It closes a small drive gearbox from above and holds the gear train true. Datum: the output axis; heights from the floor, in mm.

- Box below: joint at z = 38.5, 2.6 mm tapping screws at (-17.3, -1), (31.8, 22), (57, -15), 2 mm dowels at (2, -16.4), (65.5, 14).
- Body posts for the same screws, also at z = 38.5: (-17.3, 10), (12, -17.3), (57, 15).
- Motor 20 x 15 x 25, axis along x at z = 38.5, front at x = 43.9, with a 6 mm nose, a 10 mm tail and a tag 7.3 mm to each side of its axis.
- Fixed pins, 2 x 14, lower ends at z = 32.2: (26.4, 0) and (16.2, 6.32). Their gears end at z = 39.2 and 41.5.
- Turning 2 mm shaft at (6, 12.65), held by the box near z = 35.5, its collar's top at z = 45.
- Fixed 2 mm pin at (-6, 12.65), tip at z = 43.2.
- Output journal 5.3, up to z = 46.6; it also runs in the box near z = 38. Its gear, 22 mm in pitch diameter, meshes with the turning shaft's pinion near z = 43 and gives 37 mN m.
- Above the cover, on the turning shaft and on the pin at (-6, 12.65), gears with 7 mm hollows up to z = 49.1 carry belts that pull 5 N each at z = 51.2.
- 200,000 a year.

Gear centres must not depend on how two halves meet. So every pin is held here, and one half of the mould forms the bores for the gears inside the box. The train can then be built in the upturned cover. Only the turning shaft and the output also run in the box, so their gears still follow it a little: the dowels let the halves shift by 0.05 mm, which moves the shaft's wheel, near z = 40.2, by 0.05 x 6.9 / 11.6 = 0.03 mm. Teeth of module 0.5 bear that. The cover is ABS, with 1.4 mm walls.

Each fixed pin goes home in a blind bore that grips its last 3 mm at 1.98 mm. The bosses of the two 14 mm pins reach down to 0.2 mm above their gears, which shortens the free pin.

The belts pull above the box. Therefore the shaft's bearing and the idler pin's boss rise to z = 49, inside the hollow gears, 2.2 mm below the belt. The bearing is 3.8 mm long. With the shaft's lower end held near z = 35.5, it carries 5 x 15.7 / 11.6 = 6.8 N from the belt. The output's teeth press on the shaft with 37 / 11 = 3.4 N near z = 43, which adds up to 3.4 x 7.5 / 11.6 = 2.2 N. That makes 9 N, or 1.2 MPa.

Six lugs, 2 mm thick, have 2.9 mm holes: three screws close the box, and three fix it to the body.

CAD program (CadQuery, mm):

```python
"""Gearbox cover."""

import math
import cadquery as cq

THIN = 1.4
DRAFT, FINE_DRAFT, ROOT_R = 1, 0.6, 0.5
CLEAR_D = 2.9
BOSS_D = 5.5
SHAFT_GRIP = 0.02
PLAY = 0.2
PIN_PLAY = 0.1
WELL_TOP = 32
MODULE = 0.5
PINION_Z, WHEEL_Z, OUTPUT_Z, PULLEY_Z = 12, 36, 44, 24
FACE_W = 2
GEAR_GAP = 0.3
PIN_D = 2
GEAR_PIN_L = 14
SPLIT = 38.5
BOX_TOP = 46.6
LEVELS = [36.9 + k * (FACE_W + GEAR_GAP) for k in range(3)]  # undersides of the three spur wheels
SPINDLE_D = 5.3
MOTOR_D = 20
MOTOR_H = 15
MOTOR_L = 25
MOTOR_NOSE_D = 6
MOTOR_TAIL_D = 10
MOTOR_REACH = 17.5
EAR_T = 2
STAGE = MODULE * (PINION_Z + WHEEL_Z) / 2
LAST_STAGE = MODULE * (PINION_Z + OUTPUT_Z) / 2
THIRD_AT = (MODULE * PULLEY_Z / 2, math.sqrt(LAST_STAGE**2 - (MODULE * PULLEY_Z / 2) ** 2))
FIRST_AT = (THIRD_AT[0] + math.sqrt((2 * STAGE) ** 2 - THIRD_AT[1] ** 2), 0)
SECOND_AT = ((FIRST_AT[0] + THIRD_AT[0]) / 2, THIRD_AT[1] / 2)
IDLER_AT = (-THIRD_AT[0], THIRD_AT[1])
MOTOR_FACE = FIRST_AT[0] + MOTOR_REACH
BOX_PLAN = [(-14, -14, 12), (MOTOR_FACE, -14, 2), (MOTOR_FACE, 14, 2), (14, 25, 12), (-14, 25, 12)]
BOX_SCREWS = [(-17.3, -1, 0), (31.8, 22, 250), (57, -15, 90)]  # x, y and the way to the wall
BOX_MOUNTS = [(-17.3, 10, 0), (12, -17.3, 90), (57, 15, 270)]
BOX_DOWELS = [(2, -16.4, 90), (65.5, 14, 270)]
PIN_BOSS_D = 4.6
GEAR_PIN_Z = WELL_TOP + 0.2
BEARING_TOP = BOX_TOP + 2.4
IDLER_PIN_L = 10
BELT_Z = 51.2
PULLEY_W = 3.6
PULLEY_TOP = BELT_Z + PULLEY_W / 2
IDLER_PIN_Z = PULLEY_TOP + PLAY - IDLER_PIN_L


def lean(height, angle=DRAFT):
    return height * math.tan(math.radians(angle))


def ear(d, spot, reach=3.9):
    """Round-ended lug, reaching from its screw to the wall."""
    x, y, angle = spot
    return (
        cq.Workplane(origin=(0, 0, SPLIT))
        .moveTo(0, -d / 2)
        .lineTo(reach, -d / 2)
        .lineTo(reach, d / 2)
        .lineTo(0, d / 2)
        .threePointArc((-d / 2, 0), (0, -d / 2))
        .close()
        .extrude(EAR_T)
        .rotate((0, 0, 0), (0, 0, 1), angle)
        .translate((x, y, 0))
    )


def outline(points):
    """A closed wire through (x, y, corner radius)."""
    face = cq.Face.makeFromWires(cq.Wire.makePolygon([cq.Vector(x, y, 0) for x, y, r in points], close=True))
    for x, y, r in points:
        corner = min(face.Vertices(), key=lambda v: math.hypot(v.X - x, v.Y - y))
        face = face.fillet2D(r, [corner])
    return face.outerWire()


def turn(points, spot=(0, 0)):
    """Revolves an (r, z) outline about an upright axis at the spot."""
    return (
        cq.Workplane("XZ", origin=(spot[0], spot[1], 0))
        .polyline(points)
        .close()
        .revolve(360, (0, 0, 0), (0, 1, 0))
    )


def boss(d, start, end, spot):
    """A round boss that narrows with draft toward its end."""
    return turn([(0, start), (d / 2, start), (d / 2 - lean(abs(end - start)), end), (0, end)], spot)


def bore(d, mouth, end, spot=(0, 0), lead=0.3, draft=0):
    """A cored hole with a lead-in at its mouth."""
    way = math.copysign(lead, end - mouth)
    return turn([(0, mouth), (d / 2 + lead, mouth), (d / 2, mouth + way), (d / 2 - lean(abs(end - mouth), draft), end), (0, end)], spot)


def pin_seat(mouth, end, spot):
    """A blind bore that narrows with draft to its last 3 mm, which grip a pin."""
    grip = end - math.copysign(3, end - mouth)
    seat = cq.Workplane(origin=(spot[0], spot[1], grip)).circle((PIN_D - SHAFT_GRIP) / 2).extrude(end - grip)
    return bore(PIN_D - SHAFT_GRIP + 2 * lean(abs(grip - mouth), FINE_DRAFT), mouth, grip, spot, draft=FINE_DRAFT).union(seat)


ceiling, pin_top = BOX_TOP - THIN, GEAR_PIN_Z + GEAR_PIN_L
flat, room = SPLIT + MOTOR_H / 2, (MOTOR_FACE + MOTOR_L / 2 + 0.1, 0, SPLIT)
plan = outline(BOX_PLAN)

# The gearbox's upper half, from the split to its outer face, with the motor's room
cover = cq.Workplane(origin=(0, 0, SPLIT)).placeSketch(cq.Sketch().face(plan)).extrude(BOX_TOP - SPLIT, taper=DRAFT)
motor_house = cq.Sketch().rect(MOTOR_L + 2 * THIN + 0.1, MOTOR_D + 2 * THIN + 0.4).vertices().fillet(1.6)
cover = cover.union(cq.Workplane(origin=room).placeSketch(motor_house).extrude(flat + THIN - SPLIT, taper=DRAFT))
for spot in BOX_DOWELS:
    cover = cover.union(ear(4.4, spot, 3.2))
cover = cover.cut(
    cq.Workplane(origin=(0, 0, SPLIT))
    .placeSketch(cq.Sketch().face(plan.offset2D(-THIN)[0]))
    .extrude(ceiling - SPLIT, taper=DRAFT)
)
# Rounds the inside corners where the walls stand on the floor
cover = cover.edges().filter(lambda e: abs(e.Center().z - ceiling) < 0.01).fillet(ROOT_R)
cover = cover.cut(cq.Workplane(origin=room).rect(MOTOR_L + 0.4, MOTOR_D + 0.4).extrude(flat - SPLIT, taper=FINE_DRAFT))

# Round seats for the motor's nose and tail, and a slot for its tags
tail = MOTOR_FACE + MOTOR_L
cover = (
    cover.cut(cq.Workplane("YZ", origin=(MOTOR_FACE - 2, 0, SPLIT)).circle((MOTOR_NOSE_D + 0.1) / 2).extrude(3))
    .cut(cq.Workplane("YZ", origin=(tail, 0, SPLIT)).circle((MOTOR_TAIL_D + 0.1) / 2).extrude(3))
    .cut(cq.Workplane("YZ", origin=(tail, 0, SPLIT)).rect(MOTOR_D - 2, 3.6).extrude(3))
)

for spot in BOX_SCREWS + BOX_MOUNTS:
    cover = cover.union(ear(BOSS_D + 0.2, spot))
cover = cover.cut(
    cq.Workplane(origin=(0, 0, SPLIT))
    .pushPoints([s[:2] for s in BOX_SCREWS + BOX_MOUNTS])
    .circle(CLEAR_D / 2)
    .extrude(EAR_T)
)
for spot in BOX_DOWELS:
    cover = cover.cut(bore(PIN_D + PIN_PLAY, SPLIT, SPLIT + EAR_T, spot))

# Each gear pin is pressed home in a blind boss
for spot, end in ((FIRST_AT, LEVELS[1] + 0.2), (SECOND_AT, LEVELS[2] + 0.2)):
    cover = (
        cover.union(boss(PIN_BOSS_D, ceiling, end, spot))
        .union(boss(PIN_BOSS_D, BOX_TOP, pin_top + 1.2, spot))
        .cut(pin_seat(end, pin_top, spot))
    )

# The pulley shaft's bearing and the idler pin's boss reach up into their gears, near the belts' pull
for spot in (THIRD_AT, IDLER_AT):
    cover = cover.union(boss(PIN_BOSS_D, BOX_TOP, BEARING_TOP, spot))
cover = (
    cover.cut(bore(PIN_D + PIN_PLAY, ceiling, BEARING_TOP, THIRD_AT, lead=0.2))
    .union(boss(PIN_BOSS_D - 0.2, ceiling, IDLER_PIN_Z - 1.2, IDLER_AT))
    .cut(pin_seat(BEARING_TOP, IDLER_PIN_Z, IDLER_AT))
    .cut(bore(SPINDLE_D + PLAY, ceiling, BOX_TOP))
)

result = cover
```
